This part closes the top of a blower's cast scroll casing and carries the motor. Datum: the wheel's axis, seen from above.

- Casing rim: arcs of radius 87, 94, 101 and 114 mm about (0, 0), (0, -7), (7, -7) and (7, 6), running anticlockwise from the tongue at (61, 62); then straight from (121, 6) to the mouth at y 76.
- Five M4 holes in the casing's ears: (30.8, 84.6), (-88.6, 32.5), (-62.6, -84.3), (61.9, -97.3), (124, 62).
- The motor's mounting plate has a pilot 99.7 mm across and 3 mm deep, and holes for four M5 screws at radius 68 mm, at ±18° and 180 ±18°. The screws reach 5 mm below the plate and are fitted from above.
- Motor 1.7 kg, peak torque 1.3 N m, 16,500 rpm.
- The wheel runs 1 mm from a fixed nozzle; the pilot may sit at most 0.5 mm off the casing's axis.
- Up to 10 kPa across it.
- 600 a year.

Centring decides how this plate is made. The wheel has 1 mm of room, and the lid adds two clearances: 0.25 mm in its 4.5 mm screw holes and 0.15 mm between its 100 mm bore and the pilot. Together that is 0.4 mm, inside the 0.5 mm allowed. That leaves 0.1 mm for two errors of place: the bore's among the holes for the casing screws, and that of the casing's threads about its axis. Each may take 0.05 mm. Laser cutting can stray by 0.1 mm, so the bore is milled and these holes are drilled in one clamping; the casing's threads must likewise be drilled in one clamping with its nozzle. The lid's own threads only hold the motor plate down, and are drilled and tapped in the same clamping as its bore.

The lid's outline is laser cut from 5 mm S235. It follows the casing's rim, with five rounded ears, 11 mm wide, over the casing's own.

The thickness comes from the M5 screws. They reach 5 mm into the lid, so 5 mm gives them one full diameter of thread, with no nuts underneath where the wheel turns. It also takes the 3 mm pilot completely.

A cast lid would need a pattern and machining on both faces; flat plate needs only boring, drilling and tapping.

The model, in CadQuery:

```python
"""Blower lid."""

from math import cos, radians, sin, sqrt
import cadquery as cq

CLEAR = {3: 3.4, 4: 4.5, 5: 5.5, 6: 6.6}  # ISO 273 clearance holes
SCROLL = [((0, 0), 87), ((0, -7), 94), ((7, -7), 101), ((7, 6), 114)]  # centre and radius of each quarter
TONGUE_X, MOUTH_X, MOUTH_Y = 61, SCROLL[3][0][0] + SCROLL[3][1], 76
LID_T = 5
LUG_R = 5.5
LUG_OUT = 3
LUG_WAYS = (70, 156, 228, 298, 0)
LUGS = [(x + (r + LUG_OUT) * cos(radians(a)), y + (r + LUG_OUT) * sin(radians(a))) for ((x, y), r), a in zip(SCROLL, LUG_WAYS)] + [(MOUTH_X + LUG_OUT, 62)]
PLATE_PILOT = 100
PLATE_SCREWS = [(68 * cos(radians(a)), 68 * sin(radians(a))) for a in (-18, 18, 162, 198)]


def scroll():
    """The casing's outline: four tangent arcs and the straight outlet."""
    start = (TONGUE_X, sqrt(SCROLL[0][1] ** 2 - TONGUE_X**2))
    ends = [(x + r * i, y + r * j) for ((x, y), r), (i, j) in zip(SCROLL, ((0, 1), (-1, 0), (0, -1), (1, 0)))]
    outline = cq.Workplane("XY").moveTo(*start)
    for end, (_, r) in zip(ends, SCROLL):
        outline = outline.radiusArc(end, -r)
    return (
        outline.lineTo(MOUTH_X, MOUTH_Y)
        .lineTo(TONGUE_X, MOUTH_Y)
        .close()
        .extrude(LID_T)
        .edges(cq.selectors.NearestToPointSelector((*start, LID_T / 2)))
        .fillet(3)
    )


def lug(at, way):
    """An ear for one of the lid's screws."""
    return (
        cq.Workplane("XY", origin=(*at, 0))
        .transformed(rotate=(0, 0, way))
        .center(-LUG_OUT, 0)
        .slot2D(2 * LUG_OUT + 2 * LUG_R, 2 * LUG_R)
        .extrude(LID_T)
    )


lid = scroll()
for at, way in zip(LUGS, LUG_WAYS):
    lid = lid.union(lug(at, way))

result = (
    lid.faces(">Z")
    .workplane(origin=(0, 0, 0))
    .pushPoints(LUGS)
    .hole(CLEAR[4])
    .pushPoints(PLATE_SCREWS)
    .hole(5)  # tapped M5
    .pushPoints([(0, 0)])
    .hole(PLATE_PILOT)
)
```
